When this motor brake closes, twelve springs push a lined disc against a plate that stands still. Please design that plate.

Millimetres, z from the friction face, away from the disc. The lining is a ring from 83.6 to 95.6 and presses with 790 N; the plate takes half of the brake's 32 N m. Three M4 screws, on a 103 circle at 30°, 150° and 270°, pull it on spacers 6.5 across that stand on the friction face. A toothed hub, 48 across, turns in the middle.

The housing leaves 115 round. A wiring socket stands behind the plate at z 4.7, and nothing may touch it. The brake opens by only 0.2, so the plate must stay flat within a fraction of that. Dry, about 100 °C, 20,000 a year.

The socket at z 4.7 decides the thickness. A blank from 4 mm strip, ground on its friction face to 3.9, leaves 0.8 of air.

Stiffness has to be checked at that size. Between two screws the ring carries 264 N over a span of about 108. Taken as a beam 30 wide with fixed ends, it bends by roughly 0.03, a small part of the 0.2 gap. Stress at a screw hole is near 37 MPa, so mild steel S235 will do.

The ring runs from 52 to 112. The bore clears the turning hub by 2 all round, and the rim leaves at least 1.5 to the housing. Material on both sides of the lining's track keeps the plate stiff.

Three plain 4.5 holes take the screws. Each carries about 100 N from the torque, which the clamped spacers pass on by friction. Stamping suits the flat outline, and grinding gives the lining a true face.

The part in OpenSCAD (millimetres):

```openscad
// Fixed plate.

$fn = 96;

PLATE_T = 3.9;
PLATE_R = 56;
PLATE_BORE_R = 26;
SPACER_R = 51.5;
SPACER_FIRST = 30;
SPACER_HOLE_D = 4.5;  // M4 clearance

eps = 0.01;

module annulus(inner, outer) {
    difference() {
        circle(outer, $fn = 240);
        circle(inner, $fn = 180);
    }
}

module around(radius, count, first = 0) {
    for (k = [0 : count - 1])
        rotate(first + 360 * k / count)
            translate([radius, 0, 0])
                children();
}

difference() {
    linear_extrude(PLATE_T)
        annulus(PLATE_BORE_R, PLATE_R);
    around(SPACER_R, 3, SPACER_FIRST)
        translate([0, 0, -eps])
            cylinder(h = PLATE_T + 2 * eps, d = SPACER_HOLE_D);
}
```
